Please design the piece that joins a mower's front caster wheel to its swivel stem. Both casters use it: 60,000 a year.

Datum: the swivel axis, and the ground. The wheel is 90 mm in diameter and 38 mm wide, centred on the swivel axis sideways, with its axle 26 mm behind it and 45 mm up. Its 8 mm axle pin, knurled under its head, must not turn in your part; a clip 46.7 mm from that head keeps the wheel on, with 0.1 mm of play; the bearings' inner rings, 12 mm across, end 15 mm from the wheel's middle, in a side recess 46 mm wide. The stem is 8 mm too, put in from below, with a head 13 × 2.5 mm. It swivels in a bush whose lower face is at 108 mm, inside a 17 mm opening. Screw heads around that opening hang down to 100 mm.

One caster may carry 60 N down a steep bank, and 180 N over a bump. Wet grass winds round everything here.

I use one arm, on one side of the wheel. Grass has half as many gaps to wind into, and the wheel comes off sideways. The price is bending, so it is moulded in PA6-GF30.

The arm is a channel 9.6 mm deep, with a 4 mm web and its open side outward. It runs 3 mm beside the wheel. A boss reaches into the wheel's recess and ends 11.8 mm across, so it touches only the bearing's inner ring.

The crown over the wheel is 30 mm wide and about 4.4 mm thick. With 180 N at 22 mm it bends with 40 MPa, and the 26 mm trail adds 26 MPa of twist, about half of what damp PA6-GF30 bears. Its top, at 98 mm, passes 2 mm under the screw heads.

Those sums leave out the corners. A sharp one between crown and arm, or at the root of the stem's boss, can double the stress there and leave no margin. So the corner has a radius of 2 mm and the boss's root one of 1.5 mm; there is room for both beside the wheel and under the screw heads. In the corner by the arm the stress is still up to 1.6 times the plain sum, about four fifths of what the material bears.

Stem and pin are pressed into 7.96 mm bores. The stem's boss reaches up to the bush at 108 mm. The mould opens along the axle; one slide from above makes that boss and its bore.

The model, in FreeCAD:

```python
"""Caster fork. One arm, on the left of the wheel."""

import math

import FreeCAD as App
import Part
from FreeCAD import Vector


def tan(degrees):
    return math.tan(math.radians(degrees))


def rect(u0, u1, v0, v1, r=0):
    return [(u0, v0, r), (u1, v0, r), (u1, v1, r), (u0, v1, r)]


CASTER_R = 45
TRAIL = 26
CASTER_HUB = 15
CROWN_Z, FORK_T, FORK_Y = 93.5, 4.3, 22
PIN_D = 8
PIN_GRIP = 46.7
STEM_GUIDE = (108, 138)
FLAT = App.Placement()


def bends_of(corners):
    """Each corner's place, the directions into and out of it, and its angle."""
    spots = [Vector(c[0], c[1], 0) for c in corners]
    ways = [(b - a).normalize() for a, b in zip(spots, spots[1:] + spots[:1])]
    return [(spot, a, b, math.atan2(a.cross(b).z, a.dot(b))) for spot, a, b in zip(spots, ways[-1:] + ways, ways)]


def set_in(corners, inset):
    """The corners of an outline that is set in all round."""
    bends = bends_of(corners)
    hand = math.copysign(1, sum(turn for *_, turn in bends))
    moved = []
    for c, (spot, a, b, turn) in zip(corners, bends):
        r = max(c[2] - inset * hand * math.copysign(1, turn), 0.4) if len(c) > 2 and c[2] else 0
        p = spot + Vector(0, 0, hand).cross(a + b) * (inset / (1 + a.dot(b)))
        moved.append((p.x, p.y, r))
    return moved


def outline(corners, height=0, inset=0, plane=FLAT):
    """A wire of straight lines and tangent arcs."""
    corners, runs = set_in(corners, inset), []
    for (*_, r), (spot, a, b, turn) in zip(corners, bends_of(corners)):
        tip = spot + Vector(0, 0, height)
        run = [tip]
        if r:
            leg = r * abs(math.tan(turn / 2))
            middle = tip + (b - a).normalize() * (r * (1 / math.cos(turn / 2) - 1))
            run = [tip - a * leg, middle, tip + b * leg]
        runs.append([plane.multVec(p) for p in run])
    edges = []
    for run, following in zip(runs, runs[1:] + runs[:1]):
        if len(run) > 1:
            edges.append(Part.Arc(*run).toShape())
        edges.append(Part.LineSegment(run[-1], following[0]).toShape())
    return Part.Wire(edges)


def prism(corners, start, end, draft=0, inset=0, plane=FLAT):
    """An outline drawn out from start to end, narrowing on the way by the draft."""
    base = outline(corners, start, inset, plane)
    if not draft:
        return Part.Face(base).extrude(plane.Rotation.multVec(Vector(0, 0, end - start)))
    return Part.makeLoft([base, outline(corners, end, inset + abs(end - start) * tan(draft), plane)], True, True)


def peg(at, d, start, end, draft=0, plane=FLAT):
    """A round boss or hole of diameter d at start, narrowing toward end by the draft."""
    length = abs(end - start)
    r0, r1 = d / 2, d / 2 - length * tan(draft)
    if end < start:
        r0, r1 = r1, r0
    base = plane.multVec(Vector(at[0], at[1], min(start, end)))
    axis = plane.Rotation.multVec(Vector(0, 0, 1))
    return Part.makeCone(r0, r1, length, base, axis) if draft else Part.makeCylinder(d / 2, length, base, axis)


def seat(at, d, mouth, floor, band=5.5, plane=FLAT):
    """The seat of a round part: a straight band at its floor, and a drafted lead-in with a chamfer."""
    way = math.copysign(1, mouth - floor)
    lead = abs(mouth - floor) - band
    bore = peg(at, d, floor, floor + way * band, 0, plane)
    return bore.multiFuse([
        peg(at, d, floor + way * band, mouth, -0.6, plane),
        peg(at, d + 2 * lead * tan(0.6) + 0.6, mouth, mouth - way * 0.4, 45, plane),
    ])


FORK_OUT = PIN_GRIP - CASTER_HUB - 0.1
CROWN = (-18, 12)
CROWN_R, STEM_ROOT_R = 2, 1.5  # inside corners: between crown and arm, and round the foot of the stem's boss

top, eye = CROWN_Z + FORK_T, (-TRAIL, CASTER_R)
arm = [(CROWN[1], top), (CROWN[0], top), (CROWN[0], CROWN_Z - 8, 10), (-TRAIL - 14, CASTER_R - 1, 9), (-TRAIL, CASTER_R - 15, 9), (CROWN[1], CROWN_Z - 18, 20)]
across_wheel = App.Placement(Vector(0, 0, 0), App.Rotation(Vector(1, 0, 0), 90))
along_wheel = App.Placement(Vector(0, 0, 0), App.Rotation(Vector(1, 1, 1), 120))
# the room under the crown, in y and z; its wall lies a hair within the arm, so that crown and arm join cleanly
wall, under = FORK_Y + 0.02, CROWN_Z - 0.15
room = [(-FORK_Y, 80), (wall, 80), (wall, under, CROWN_R), (-FORK_Y, under + 2 * FORK_Y * tan(0.6))]

fork = prism(arm, -FORK_Y, -FORK_OUT, 0.6, 0, across_wheel)
fork = fork.cut(prism(arm, -FORK_Y - 4, -FORK_OUT - 1, -0.6, 3.2, across_wheel))
crown = prism(rect(*CROWN, under - 2 * CROWN_R, top), -FORK_Y, 11, 0.6, 0, across_wheel)
fork = fork.fuse(crown.cut(prism(room, -30, 30, plane=along_wheel))).removeSplitter()
fork = fork.fuse(peg(eye, 15, -FORK_OUT, -FORK_Y - 1, -0.6, across_wheel))
fork = fork.fuse(peg(eye, 15, -FORK_Y, -CASTER_HUB - 1.5, 0.6, across_wheel))
fork = fork.fuse(peg(eye, 11.8, -CASTER_HUB - 1.5, -CASTER_HUB, 0, across_wheel))
fork = fork.fuse(peg((0, 0), 16, top - 1, STEM_GUIDE[0] - 1.5, 1)).removeSplitter()
# the foot of the stem's boss, on the sloping top of the crown
foot = [e for e in fork.Edges if all(math.hypot(v.X, v.Y) < 8.1 and v.Z < top for v in e.Vertexes)]
fork = fork.makeFillet(STEM_ROOT_R, foot)
fork = fork.fuse(peg((0, 0), 11.8, top, STEM_GUIDE[0])).removeSplitter()
fork = fork.cut(seat((0, 0), PIN_D - 0.04, STEM_GUIDE[0], CROWN_Z - 0.1))
for mouth in (FORK_OUT, CASTER_HUB):
    fork = fork.cut(seat(eye, PIN_D - 0.04, -mouth, -FORK_Y, 2.7, across_wheel))

result = fork.removeSplitter()
Part.show(result)
```
